Each thruster of our underwater robot has its motor in a dry can. We need the front closure of that can, which also carries the propeller shaft. Sixteen a year.

Datum: the can's front edge, with z positive into the can.
- Can: 48 mm outside. Its bore is 42.6 mm to z = 11, then narrows to 41 mm by z = 13.2. A bulkhead stands at z = 26; on its front, on a 28 mm circle, the heads of three M3 motor screws reach out to z = 23. Four radial M3 screws come through the wall at z = 8, at 45° and every 90° from there.
- Shaft: 7 mm at the seals, from z = -33 to -18. Two 698 bearings (8 x 19 x 6 mm) start at z = -16 and z = -3.
- Seals: two rotary seals, 7 x 16 x 7 mm, ahead of the bearings.
- A 14 mm coupling turns on the axis from z = 5 inward.
- The propeller's hub is 26 mm across and ends at z = -35.

Fresh water at 3 bar lies outside. In open water the shaft pushes about 23 N either way at 5000 rpm. In the thrusters that hold the robot on the wall it pulls outward, away from the can, with 85 N at 4850 rpm.

Seals, bearings and can must share one axis, so this is a turned part, in anodised 6061-T6.

From the front, a 16 mm bore takes both seals. Behind it a 2 mm web, open to 13 mm, stops the seals on one side and the first bearing on the other. The bearing bore is 19.01 mm, so the outer rings slide in by hand. A circlip groove, 20 x 1.1 mm, holds them against thrust the other way.

Outside, the body starts at the hub's 26 mm and widens smoothly to the can's 48 mm. Its shoulder rests on the can's edge, so 3 bar on the 41 mm bore, about 400 N, does not load the screws.

The O-ring groove has a 37.8 mm root. In the 41 mm bore that leaves 1.6 mm for a 2 mm cord, a squeeze of 20%. The M3 threads lie on the wet side of this ring, so they are blind: about 3 mm of metal remains between each drilled tip and the dry bore.

CAD program (CadQuery, mm):

```python
"""Nose. The can's front edge, the brief's z = 0, lies at z = 66 here."""

import cadquery as cq

CAN_D = 48
CAN_Z = 66
CAN_BORE = 41
MOUTH_D = 42.6
MOUTH_REACH = 3
SPIGOT_D, RING_ROOT, RING_W = CAN_BORE - 0.06, 37.8, 2.7  # O-ring 37 x 2, squeezed 20%
NECK_D = MOUTH_D - 0.1  # under the screws
NOSE_Z, NOSE_D, NOSE_END, NOSE_SCREW_Z, NOSE_RING_Z = 33, 26, 88, 74, 81
SEAL_D = 16
SEAL_Z = (41, 48)
NOSE_NECK = 13
BALL_D, BALL_W, BALL_Z = 19, 6, (50, 63)  # two bearings 698
BALL_SEAT = BALL_D + 0.01  # H7: the outer rings slide in by hand
CIRCLIP_Z, CIRCLIP_D, CIRCLIP_W = BALL_Z[1] + BALL_W, 20, 1.1  # groove for DIN 472 19 x 1
RADIAL_SCREWS = (45, 135, 225, 315)
RADIAL_THREAD = 6.5
PITCH = {2: 0.4, 3: 0.5, 4: 0.7, 5: 0.8, 6: 1, 8: 1.25}


def half_section(outside, bore):
    """The half section of a round piece; both lists hold (diameter, z) with z rising."""
    points = [(d / 2, z) for d, z in [*outside, *reversed(bore)]]
    return cq.Workplane("XZ").polyline(points).close()


def groove(root, outer, z, width):
    section = half_section([(outer, z), (outer, z + width)], [(root, z), (root, z + width)])
    return section.revolve(360, (0, 0, 0), (0, 1, 0))


def drill_depth(m, depth):
    return depth + 3 * PITCH[m]


def blind_hole(d, depth):
    section = half_section([(0, -depth - 0.3 * d), (d, -depth), (d, 1)], [(0, 1)])
    return section.revolve(360, (0, 0, 0), (0, 1, 0))


def tapped_hole(m, depth):
    """A blind thread, with three pitches of core hole under it."""
    thread = cq.Workplane("XY", origin=(0, 0, 1)).circle(m / 2).extrude(-(depth + 1))
    return blind_hole(m - PITCH[m], drill_depth(m, depth)).union(thread)


FRONT_MOUTH_Z = NOSE_SCREW_Z + MOUTH_REACH
NOSE_CONE = [(NOSE_D - 1, NOSE_Z), (NOSE_D, NOSE_Z + 0.5), (NOSE_D, NOSE_Z + 5), (CAN_D, CAN_Z - 3)]
NOSE_SPIGOT = [(CAN_D, CAN_Z), (NECK_D, CAN_Z), (NECK_D, FRONT_MOUTH_Z - 0.2), (SPIGOT_D, FRONT_MOUTH_Z + 0.6), (SPIGOT_D, NOSE_END - 1), (SPIGOT_D - 1, NOSE_END)]
NOSE_SEAL_BORE = [(SEAL_D + 0.6, NOSE_Z), (SEAL_D, NOSE_Z + 0.8), (SEAL_D, SEAL_Z[1]), (NOSE_NECK, SEAL_Z[1])]
NOSE_BALL_BORE = [(NOSE_NECK, BALL_Z[0]), (BALL_SEAT, BALL_Z[0]), (BALL_SEAT, NOSE_END - 1), (BALL_D + 1, NOSE_END)]

nose = (
    half_section(NOSE_CONE + NOSE_SPIGOT, NOSE_SEAL_BORE + NOSE_BALL_BORE)
    .revolve(360, (0, 0, 0), (0, 1, 0))
    .cut(groove(RING_ROOT, CAN_D, NOSE_RING_Z, RING_W))
    .cut(groove(NOSE_NECK, CIRCLIP_D, CIRCLIP_Z, CIRCLIP_W))
)

screw_hole = (
    tapped_hole(3, RADIAL_THREAD)
    .rotate((0, 0, 0), (0, 1, 0), 90)
    .translate((NECK_D / 2, 0, NOSE_SCREW_Z))
)
for angle in RADIAL_SCREWS:
    nose = nose.cut(screw_hole.rotate((0, 0, 0), (0, 0, 1), angle))

result = nose
```
